This part hangs one side leg of a walking robot on the end of a carbon cross tube and supports the deck above. Origin: on the leg's mounting face, midway between its four screws; x outboard, z up.

- Leg mount: flat face at z = 0, with four M5 threads at (±26, ±20). A key must reach these screws from straight above.
- Cross tube: 30 mm outside, unground; axis along x at y = 0, z = 28; it ends at x = 10.
- Deck: underside at z = 56, with 3.6 mm holes at x = −34, −17.5, 5 and 34, y = ±30.5, and at (41.5, ±8).
- The trunk's wall stands at x = −115.
- Loads: 900 N upward at x = 0, 134 mm to one side of the tube; separately, 178 N m about y.
- Outdoors, dry. 20 a year.

The tube passes between two rows of screws that need a key from above, so the bracket is an open-topped box round the tube. I mill it from solid 6061; 20 a year don't justify a casting.

The box is 90 × 68 × 56 mm with a 5 mm floor for the leg's screws. Its walls are 7 mm, wide enough for the deck's M3 threads.

The foot load twists the tube's bond with 900 N × 0.134 m = 121 N m. A 35 mm sleeve, the 10 mm inner wall and a 10 mm rib together give 55 mm of bond, at 121,000 / (2π × 15² × 55) = 1.6 MPa. The sleeve also spreads the supports along the tube against the 178 N m.

One pass bores all three seats to 30.4 mm, so the unground tube slides in dry. Adhesive enters through two 3.2 mm ports.

Upright slots take weight out of three walls.

The part in FreeCAD (millimetres):

```python
"""Hip bracket. +x is outboard; the cross tube is bonded into the sleeve, the inner wall and the rib."""

import math
import FreeCAD as App
import Part
from FreeCAD import Vector

PITCH = {2: 0.4, 2.5: 0.45, 3: 0.5, 4: 0.7, 5: 0.8, 6: 1, 8: 1.25}
CLEAR = {2: 2.2, 2.5: 2.9, 3: 3.4, 4: 4.5, 5: 5.5, 6: 6.6}
LEAD = 0.5  # lead-in chamfer
INJECTED_GAP, GLUE_PORT_D = 0.4, 3.2  # round the unground outside of a tube: the seat slides on dry, is centred on three wires, and is filled through a port
THIGH_L, THIGH_ANGLE = 340, -55  # angles in the leg's plane, from level outward, upward
SHANK_ANGLE, SHANK_OFFSET, ANKLE_X = -129, 45, 283  # the leg's sizes only set HIP_Z, the hip's height, which cancels out of the bracket's sizes
ANKLE_BEND, FOOT_REACH, FOOT_D = 40, 27, 50


def polar(radius, angle):
    return Vector(radius * math.cos(math.radians(angle)), radius * math.sin(math.radians(angle)), 0)


FOOT_CENTRE = Vector(ANKLE_X, SHANK_OFFSET, 0) + polar(FOOT_REACH, -ANKLE_BEND)
HIP_Z = FOOT_D / 2 - (polar(THIGH_L, THIGH_ANGLE) + App.Rotation(Vector(0, 0, 1), SHANK_ANGLE).multVec(FOOT_CENTRE)).y
SHELF_TOP = 62
SHELF_SCREW_X = 26
SHELF_SCREWS = (13, 53)
BLEND_R = 7
SPIGOT_ROOT_R = 1
TUBE_D = 30
TUBE_Z = HIP_Z + 90
DECK_Z = HIP_Z + 118
BRACKET_W, BRACKET_L, BRACKET_WALL, BRACKET_RIB, BRACKET_FLOOR, BRACKET_SEAT_D = 90, 68, 7, 10, 5, TUBE_D + INJECTED_GAP
SLEEVE_D, SLEEVE_L = 36, 35  # with wall and rib, 55 mm of bond bear the leg's twist
WINDOW_W, WINDOW_H, WINDOW_XS, WINDOW_YS = 9, 38, (-25.5, -9.5, 24), (-16, 0, 16)
BRACKET_SCREWS = [(x, s * 30.5) for x in (-34, -17.5, 5, 34) for s in (-1, 1)] + [(41.5, -8), (41.5, 8)]
BRACKET_H = DECK_Z - HIP_Z - SHELF_TOP
TUBE_RISE = TUBE_Z - HIP_Z - SHELF_TOP


def drilled(x, y, top, diameter, depth):
    return Part.makeCylinder(diameter / 2, depth, Vector(x, y, top - depth))


def tapped(x, y, top, size, depth, deeper=2):
    """A blind thread, with its core hole so many pitches deeper."""
    core = drilled(x, y, top, size - PITCH[size], depth + deeper * PITCH[size])
    return drilled(x, y, top, size, depth).fuse(core)


def rounded_block(x0, x1, width, z, height, radius):
    """A block centred on y = 0, with its upright edges rounded."""
    block = Part.makeBox(x1 - x0, width, height, Vector(x0, -width / 2, z))
    return block.makeFillet(radius, [e for e in block.Edges if abs(e.BoundBox.ZLength - height) < 0.001])


def window(centre, across, through):
    """An upright slot, drawn round its centre and extruded through a wall."""
    side = across * (WINDOW_W / 2)
    up = Vector(0, 0, (WINDOW_H - WINDOW_W) / 2)
    tip = Vector(0, 0, WINDOW_H / 2)
    outline = [
        Part.LineSegment(centre + side - up, centre + side + up),
        Part.Arc(centre + side + up, centre + tip, centre - side + up),
        Part.LineSegment(centre - side + up, centre - side - up),
        Part.Arc(centre - side - up, centre - tip, centre + side - up),
    ]
    return Part.Face(Part.Wire([c.toShape() for c in outline])).extrude(through)


def rims(part, diameter):
    return [e for e in part.Edges if isinstance(e.Curve, Part.Circle) and abs(2 * e.Curve.Radius - diameter) < 0.001]


SLEEVE_END = -BRACKET_W / 2 - SLEEVE_L
BRACKET_PORTS = [SLEEVE_END + (SLEEVE_L + BRACKET_RIB) / 2, BRACKET_RIB / 2]

cells = ((BRACKET_RIB - BRACKET_W / 2, 0), (BRACKET_RIB, BRACKET_W / 2 - BRACKET_WALL))
bracket = rounded_block(-BRACKET_W / 2, BRACKET_W / 2, BRACKET_L, 0, BRACKET_H, BRACKET_WALL)
for x0, x1 in cells:
    bracket = bracket.cut(rounded_block(x0, x1, BRACKET_L - 2 * BRACKET_WALL, BRACKET_FLOOR, BRACKET_H, BLEND_R + 1.5))
for x in WINDOW_XS:
    bracket = bracket.cut(window(Vector(x, -BRACKET_L, TUBE_RISE), Vector(1, 0, 0), Vector(0, 2 * BRACKET_L, 0)))
for y in WINDOW_YS:
    bracket = bracket.cut(window(Vector(BRACKET_W / 2, y, TUBE_RISE), Vector(0, 1, 0), Vector(-2 * BRACKET_WALL, 0, 0)))

inboard = Vector(-1, 0, 0)
sleeve = Part.makeCylinder(SLEEVE_D / 2, SLEEVE_L, Vector(-BRACKET_W / 2, 0, TUBE_RISE), inboard)
bracket = bracket.fuse(sleeve).removeSplitter()
root = max(rims(bracket, SLEEVE_D), key=lambda e: e.CenterOfMass.x)
bracket = bracket.makeFillet(SPIGOT_ROOT_R, [root])
seat = Part.makeCylinder(BRACKET_SEAT_D / 2, 2 * BRACKET_RIB - SLEEVE_END, Vector(2 * BRACKET_RIB, 0, TUBE_RISE), inboard)
bracket = bracket.cut(seat)
mouth = min(rims(bracket, BRACKET_SEAT_D), key=lambda e: e.CenterOfMass.x)
bracket = bracket.makeChamfer(2 * LEAD, [mouth])

for x in BRACKET_PORTS:
    bracket = bracket.cut(drilled(x, 0, BRACKET_H, GLUE_PORT_D, BRACKET_H - TUBE_RISE))
for x in (-SHELF_SCREW_X, SHELF_SCREW_X):
    for s in (-1, 1):
        y = s * (SHELF_SCREWS[1] - SHELF_SCREWS[0]) / 2
        bracket = bracket.cut(drilled(x, y, BRACKET_FLOOR, CLEAR[5], BRACKET_FLOOR))
for x, y in BRACKET_SCREWS:
    bracket = bracket.cut(tapped(x, y, BRACKET_H, 3, 6.5))

result = bracket.removeSplitter()
Part.show(result)
```
